A vertical shaft in a floor robot drives a horizontal axle through two equal gears. This is the one on the vertical shaft. All heights are above the point where the axes cross.

- Ratio 1:1 at 90°. The mating gear has 16 straight teeth of module 0.8 and is acetal.
- The shaft is 2 mm steel, knurled, and its lower end is at 5.4 mm.
- A fixed spigot around the shaft ends at 9.95 mm; it is 5.9 mm across.
- Around the spigot, a swivelling hub of 6.2 mm bore and 9.2 mm outside ends at 10.05 mm. The gear must keep that hub from dropping off, and take its tilt.
- Torque 10 mN m at 137 rpm.
- It is fitted from below, blind, and must stop at the right height.
- Grease, some dust.
- 200,000 a year.

With a ratio of 1:1, this gear takes the same 16 teeth of module 0.8 as its mate. At 10 mN m the teeth carry about 2 N, which moulded acetal takes easily, and it runs well in grease.

Height matters most, since the mesh depends on it and the gear goes on blind. The 1.92 mm bore therefore has a closed end, 1 mm thick, that stops on the shaft's tip at 5.4 mm.

The back does two more jobs. Its 9 mm hub ends at 9.85 mm, 0.1 mm below the spigot and 0.2 mm below the swivelling hub. A ring-shaped groove divides that face: the inner boss runs against the spigot, and the outer ring holds up the swivelling hub and takes its tilt. The groove also keeps both walls near 1.1 mm, so they don't sink. The mould parts behind the teeth, which draw straight out.

The model, in build123d:

```python
"""Bevel gear."""

import math
from build123d import *

ADD, CUT = Mode.ADD, Mode.SUBTRACT
CENTRE = [(0, 0)]


def polar(radius, degrees, about=(0, 0)):
    return about[0] + radius * math.cos(math.radians(degrees)), about[1] + radius * math.sin(math.radians(degrees))


def lean(height, degrees):
    return height * math.tan(math.radians(degrees))


DRAFT = 0.6
SHAFT_SEAT = 1.92
CAP_T = 1
BEVEL_M, BEVEL_TEETH, BEVEL_FRONT, BEVEL_BACK, BEVEL_HUB = 0.8, 16, 4.4, 7.3, 9.85  # measured from the apex
BACKLASH = 0.1


def posts(places, d, z0, z1, mode=ADD, angle=DRAFT):
    """Round posts or cored holes, d across at z0 and narrowing towards z1."""
    height = abs(z1 - z0)
    with Locations(*[Plane((x, y, z0), z_dir=(0, 0, z1 - z0)).location for x, y in places]):
        standing = (Align.CENTER, Align.CENTER, Align.MIN)
        if angle:
            Cone(d / 2, d / 2 - lean(height, angle), height, align=standing, mode=mode)
        else:
            Cylinder(d / 2, height, align=standing, mode=mode)


def turned(profile, places=CENTRE, mode=ADD):
    """Revolves a profile of (r, z) or (r, z, fillet) corners about upright axes."""
    with BuildPart() as body:
        with BuildSketch(Plane.XZ) as section:
            add(outline([corner[:2] for corner in profile]))
            for r, z, radius in (corner for corner in profile if len(corner) == 3):
                fillet(section.vertices().sort_by_distance((r, z, 0))[0], radius)
        revolve(axis=Axis.Z)
    with Locations(*places):
        add(body.part, mode=mode)


def bore(places, d, z0, z1, lead=0.3):
    """A straight seat or bearing with a lead-in at z0."""
    way = math.copysign(lead, z1 - z0)
    turned([(0, z0), (d / 2 + lead, z0), (d / 2, z0 + way), (d / 2, z1), (0, z1)], places, CUT)


def outline(corners, radius=0):
    clockwise = sum((b[0] - a[0]) * (b[1] + a[1]) for a, b in zip(corners, corners[1:] + corners[:1])) > 0
    with BuildSketch() as shape:
        Polygon(*(corners[::-1] if clockwise else corners), align=None)
        if radius:
            fillet(shape.vertices(), radius)
    return shape.sketch


def tooth_flank(module, teeth, shift, backlash, deeper=0):
    """Radius and half angle (degrees) of a 20 degree involute tooth at its root, at the foot, middle and end of its flank."""
    pitch_r, pressure = module * teeth / 2, math.radians(20)
    base_r, root_r, tip_r = pitch_r * math.cos(pressure), pitch_r - (1.25 - shift) * module - deeper, pitch_r + (1 + shift) * module
    involute = lambda angle: math.tan(angle) - angle
    half = (module * (math.pi / 2 + 2 * shift * math.tan(pressure)) - backlash / 2) / (2 * pitch_r) + involute(pressure)
    foot_r = max(base_r, root_r + 0.2 * module)
    return [(r, math.degrees(half - involute(math.acos(min(base_r / r, 1))))) for r in (root_r, foot_r, (foot_r + tip_r) / 2, tip_r)]


def toothed(flank, teeth):
    """A wheel's outline, with a tooth on +x."""
    root, foot, middle, tip = flank
    edges = []
    for k in range(teeth):
        at = lambda point, side, k=k: polar(point[0], 360 * k / teeth + side * point[1])
        edges += [Edge.make_line(at(root, -1), at(foot, -1)), Edge.make_three_point_arc(at(foot, -1), at(middle, -1), at(tip, -1)),
                  Edge.make_line(at(tip, -1), at(tip, 1)), Edge.make_three_point_arc(at(tip, 1), at(middle, 1), at(foot, 1)),
                  Edge.make_line(at(foot, 1), at(root, 1)), Edge.make_line(at(root, 1), at(root, -1, k + 1))]
    return Face(Wire(edges))


bore_from = BEVEL_HUB
bore_to = BEVEL_FRONT + CAP_T

pitch_r, slant = BEVEL_M * BEVEL_TEETH / 2, math.sqrt(0.5)
flank = []
for r, half in tooth_flank(BEVEL_M, BEVEL_TEETH / slant, 0, 2 * BACKLASH):
    flank.append((r * slant / (2 * pitch_r - r * slant), half / slant))
tip_r = pitch_r + 0.6
with BuildPart() as gear:
    for z in (BEVEL_FRONT, BEVEL_BACK):
        with BuildSketch(Plane.XY.offset(z)):
            add(toothed([(slope * z, half) for slope, half in flank], BEVEL_TEETH))
    loft(ruled=True)
    posts(CENTRE, 2 * tip_r, BEVEL_BACK, 0, Mode.INTERSECT, 2)
    posts(CENTRE, 2 * tip_r + 0.2, BEVEL_BACK, BEVEL_BACK + 1, angle=0)
    posts(CENTRE, 9, BEVEL_BACK + 1, BEVEL_HUB)
    turned([(2.2, BEVEL_BACK - 0.6), (3.3, BEVEL_BACK - 0.6), (3.4, BEVEL_HUB), (2.1, BEVEL_HUB)], mode=CUT)
    bore(CENTRE, SHAFT_SEAT, bore_from, bore_to)

result = gear.part
```
